- Floor of a benchtop vacuum station, 312 mm wide. 300 a year.
- Datum: centre of its top face, x right, y rearward, in mm.
- End panels: bottom flanges lie under the tray, with M5 screws at (±60, ±278.5) and M5 foot studs at (±138, ±278.5). Their bends begin at y = ±289.5. Side flanges and nuts fill the corners beyond x = ±152.5, y = ±268.5.
- Side covers rest against x = ±156.
- Backing pump, 8 kg: M6 studs at (±38, 38) and (±38, −188).
- Turbo pump's leg, 250 N down: M5 at (−110.5, 96) and (19.5, 96).
- Power supply: M3 from below, 55 × 78 about (90, 150).
- Relays: M4, 47.5 apart along y, about (96, −130) and (−95, 200).
- 80 mm fan at (102, −225), screws 71.5 apart, draws air from below; no finger may enter.
- 18 wire holders with M4 screws; four earth connections on bare metal, each a pressed-in M4 stud.

The tray must hold heavy units between feet 557 mm apart and serve as the common earth. I laser it from 2 mm galvanised steel and leave it unpainted, so every earth terminal meets bare metal.

Both long edges are folded up to 18 mm. They raise the second moment of area from 208 to about 6,300 mm⁴. With the 8 kg pump at mid-span, a flat sheet would sag 78 × 557³/(48 × 210,000 × 208) = 6 mm; the folded one sags 0.2 mm. The turbo pump's leg, with 250 N at y = 96, bends the folds by another 250 × 182.5² × 374.5²/(3 × 210,000 × 6,300 × 557) = 0.5 mm. The folds also back the lower edges of the side covers.

The sheet is 577 mm long and stops 1 mm short of the panels' bends. At each corner 6 × 22 mm is cut away for the panels' side flanges and nuts.

The M5 screws, and the M4 screws of relays and wire holders, get holes for pressed-in nuts, because 2 mm of sheet holds too little thread. Below the fan are eight slots of 60 × 5 mm, too narrow for a finger.

The part in CadQuery (millimetres):

```python
"""Tray. z = 0 is its underside; the brief's datum, on the top face, is at z = 2."""

import math

import cadquery as cq

WIDTH = 312
DEPTH = 585
SHEET = 1.5
TRAY_T = 2
BEND_R = 1.5
TRAY_FOLD = 18
TRAY_NOTCH = (6, 26)
FOOT_X = 138
FOOT_IN = 14
TRAY_SCREW_X = 60
TURBO_X = -45.5
FAN_PITCH = 71.5
FRONT_FAN = (102, -225)
SLOT_W = 5
SLOT_PITCH = 8
VENT_L = 60
TRAY_EARTHS = [(110, 277), (-130, -10), (130, 10), (98, -277)]  # rear, left, right, front
SUPPLY_AT = (90, 150)
SUPPLY_PITCH = (55, 78)
RELAYS_AT = [(96, -130), (-95, 200)]
RELAY_PITCH = 47.5
SHELF = (170, 180)
SHELF_PITCH = 130
SHELF_IN = 15
SHELF_Y = DEPTH / 2 - SHEET - SHELF[1] / 2
PUMP_X = 0
PUMP_Y = -30
SKID_Y = -45
MOUNT_PITCH = (76, 226)
LOOM_X = 145
CABLE_X = -112
REAR_Y = 265
CROSS_Y = -168
FRONT_Y = -250
TRAY_TIES = {"outlet": (-40, REAR_Y, 0), "rear": (42, REAR_Y, 0), "right 1": (LOOM_X, 241, -90), "right 3": (LOOM_X, 55, -90), "right 4": (LOOM_X, -50, -90),
             "psu": (25, 205, -90), "shelf": (-40, 150, 0), "left 1": (-LOOM_X, 120, 90), "left 2": (-LOOM_X, 55, 90), "left 3": (-LOOM_X, -75, 90),
             "left 4": (-LOOM_X, -200, 90), "skid 1": (-62, CROSS_Y, 180), "skid 2": (62, CROSS_Y, 180), "front": (-75, FRONT_Y, 0), "fan": (20, FRONT_Y, 0)}
CLIPS = {"clip 1": (CABLE_X, 30, -90), "clip 2": (CABLE_X, -118, -90), "clip 3": (LOOM_X, -138, -90)}
REACH = 10
CLIP_REACH = 14.5
CLEAR, CLINCH = {2.5: 2.9, 3: 3.4, 4: 4.5, 5: 5.5, 6: 6.6}, {3: (4.2, 6.3, 1.5), 4: (5.4, 7.9, 2), 5: (6.4, 8.7, 2)}


def grid(pitch, at=(0, 0)):
    return [(at[0] + i * pitch[0] / 2, at[1] + j * pitch[1] / 2) for i in (-1, 1) for j in (-1, 1)]


def headed(holds, reach):
    """Screw points, each beside its hold by reach, to the right of the wires' heading (degrees from +x)."""
    return [(x + reach * math.sin(math.radians(heading)), y - reach * math.cos(math.radians(heading)))
            for x, y, heading in holds.values()]


def channel(width, length, fold, t, r):
    """Bent sheet with a fold up each long side."""
    inside = (
        cq.Workplane("XY", origin=(0, 0, t))
        .box(width - 2 * t, length, fold, centered=(True, True, False))
        .edges("|Y and <Z").fillet(r)
    )
    return (
        cq.Workplane("XY")
        .box(width, length, fold, centered=(True, True, False))
        .edges("|Y and <Z").fillet(r + t)
        .cut(inside)
    )


FAN_SCREWS = grid((FAN_PITCH, FAN_PITCH), FRONT_FAN)
MOUNTS = grid(MOUNT_PITCH, (PUMP_X, PUMP_Y + SKID_Y))
SHELF_X = [s * SHELF_PITCH / 2 for s in (-1, 1)]
LEG_SCREWS = [(TURBO_X + x, SHELF_Y - SHELF[1] / 2 - SHELF_IN) for x in SHELF_X]
SUPPLY_SCREWS = grid(SUPPLY_PITCH, SUPPLY_AT)
RELAY_SCREWS = [(x, y + s * RELAY_PITCH / 2) for x, y in RELAYS_AT for s in (-1, 1)]
TRAY_NUTS = grid((2 * FOOT_X, DEPTH - 2 * FOOT_IN)) + grid((2 * TRAY_SCREW_X, DEPTH - 2 * FOOT_IN))

length = DEPTH - 2 * (BEND_R + SHEET + 1)
part = channel(WIDTH, length, TRAY_FOLD, TRAY_T, TRAY_T)
part = part.pushPoints(grid((WIDTH, DEPTH))).rect(2 * TRAY_NOTCH[0], 2 * TRAY_NOTCH[1]).cutBlind(TRAY_FOLD)

vents = (
    cq.Workplane("XY")
    .center(*FRONT_FAN)
    .rarray(1, SLOT_PITCH, 1, 8)
    .slot2D(VENT_L, SLOT_W)
    .extrude(TRAY_T)
)
part = part.cut(vents)

for points, d in [
    (TRAY_NUTS + LEG_SCREWS, CLINCH[5][0]),
    (RELAY_SCREWS + headed(TRAY_TIES, REACH) + headed(CLIPS, CLIP_REACH), CLINCH[4][0]),
    (MOUNTS, CLEAR[6]),
    (SUPPLY_SCREWS, CLEAR[3]),
    (FAN_SCREWS, CLEAR[4]),
    (TRAY_EARTHS, 4),
]:
    part = part.pushPoints(points).circle(d / 2).cutBlind(TRAY_T)

result = part
```
